- Shields two limit sensors on a truck-mounted water cannon from stones, knocks and direct jets.
- Datum: swivel axis, with z from the lower face of the turning flange and x across the sensors.
- Sensors: 8 × 8 × 33 mm, centred on x ±12.5, z 8.5 to 41.5, outer faces 54 mm from the axis. Their leads leave at the top. They respond to magnets, not to steel.
- Housing pad behind them: 38 mm wide, face 47 mm from the axis. A central rib ends level with the sensors.
- M3 threads: x ±12.5 at z 37, through the sensors; x 0 at z 17, in the rib.
- Magnets on the turning flange sweep past at z 4, out to 53 mm from the axis; their nuts reach z 8.
- A collar begins above z 56.
- Annual need: 2,000.

Since the sensors ignore steel, the cover can be tough sheet instead of plastic. It is 1.5 mm stainless, laser cut with two legs folded up, which needs no special tool.

The flat face lies on both sensors and the rib, so the same three M3 screws hold cover and sensors. It is 43 mm wide, leaving 40 mm between the legs: 1 mm on each side of the 38 mm pad. The legs are 11 mm deep and overlap the pad's sides by 2.5 mm, closing the sides against spray.

Below z 13 the legs stop, because the passing magnets would strike them. Only a flat tongue, 36 mm wide, runs on to z 2. It guards the sensing ends and clears the magnets by 1 mm. The top ends at z 54, below the collar, and stays open for the leads.

The model, in FreeCAD:

```python
"""Sensor cover. z = 0 is the outer face, the legs stand up; y is the swivel's z."""

import FreeCAD as App
import Part
from FreeCAD import Vector

CLEAR = {3: 3.4, 4: 4.5, 5: 5.5, 6: 6.6, 8: 9}  # clearance holes
SENSOR_X, SENSOR_SCREW_Z = 12.5, 37
RIB_SCREW_Z = 17
COVER_T, COVER_W, COVER_Z0, COVER_Z1, COVER_LEG, COVER_LEG_Z0 = 1.5, 43, 2, 54, 11, 13
COVER_HOLES = [(-SENSOR_X, SENSOR_SCREW_Z), (SENSOR_X, SENSOR_SCREW_Z), (0, RIB_SCREW_Z)]


def round_bottom_box(width, z, radius):
    """Box along the legs, standing on z, with its two long bottom edges rounded."""
    box = Part.makeBox(width, COVER_Z1 - COVER_LEG_Z0, COVER_LEG, Vector(-width / 2, COVER_LEG_Z0, z))
    edges = [e for e in box.Edges if e.BoundBox.YLength > 1 and abs(e.CenterOfMass.z - z) < 0.01]
    return box.makeFillet(radius, edges)


channel = round_bottom_box(COVER_W, 0, 2 * COVER_T)
channel = channel.cut(round_bottom_box(COVER_W - 2 * COVER_T, COVER_T, COVER_T))

plate_w = COVER_W - 4 * COVER_T - 1
plate = Part.makeBox(plate_w, COVER_Z1 - COVER_Z0, COVER_T, Vector(-plate_w / 2, COVER_Z0, 0))
cover = channel.fuse(plate).removeSplitter()

holes = [Part.makeCylinder(CLEAR[3] / 2, COVER_T + 2, Vector(x, y, -1)) for x, y in COVER_HOLES]
cover = cover.cut(holes)

result = cover
Part.show(result)
```
